- Task: anchors one end of a moving bow of cables and air tubes, so that the plugs beyond it feel no pull.
- Datum: the axis of the single M6 thread that it is fixed to.
- Seats, all with that thread in the middle: the top of a Ø30 mm mast, the top of a Ø16 mm post, and the edge of a 10 mm plate.
- On the mast two lie on top of each other, turned 60° apart.
- Gland: bought, M20 × 1.5, with a thread 6 mm long and a hexagon 24 mm across flats. The lines pass straight down through it, beside the mast.
- Pull: at most 10 N at the gland, up to 30 times a minute.
- 160 a year, for 40 machines.

One flat shape serves all three seats: a plate with a Ø6.6 hole at one end and an M20 × 1.5 thread at the other, 45 mm apart. At that distance the gland's corners clear the Ø30 mast by 16 mm, so the lines have room to drop beside it. Where two plates are stacked 60° apart, the lower gland clears the upper plate by about 9 mm.

The thickness of 6 mm matches the gland's thread and gives it four turns, so no lock nut is needed. A width of 32 mm leaves 6 mm of metal round the M20, and the ends are rounded to 14 mm so that nothing snags.

A single screw must stop the plate from swinging. The bow turns it with 10 × 45 = 450 N mm, well below the few newton metres that a tight M6 holds by friction. It is laser-cut from 6061, tapped in a jig and anodised.

The model, in CadQuery:

```python
"""Gland plate."""

import cadquery as cq

CLEAR = {3: 3.4, 4: 4.5, 5: 5.5, 6: 6.6, 8: 9, 10: 11, 12: 13.5}  # ISO 273, medium
GLAND_PLATE_W = 32
GLAND_PLATE_T = 6
GLAND_REACH = 45
LOOP_GLAND_M = 20


def make_gland_plate():
    """One stands at each end of a moving bow, so that no socket feels it."""
    return (
        cq.Workplane("XY")
        .center(GLAND_REACH / 2, 0)
        .rect(GLAND_REACH + GLAND_PLATE_W, GLAND_PLATE_W)
        .extrude(GLAND_PLATE_T)
        .edges("|Z")
        .fillet(14)
        .faces(">Z")
        .workplane(origin=(0, 0, 0))
        .hole(CLEAR[6])
        .faces(">Z")
        .workplane(origin=(GLAND_REACH, 0, 0))
        .hole(LOOP_GLAND_M)
    )


result = make_gland_plate()
```
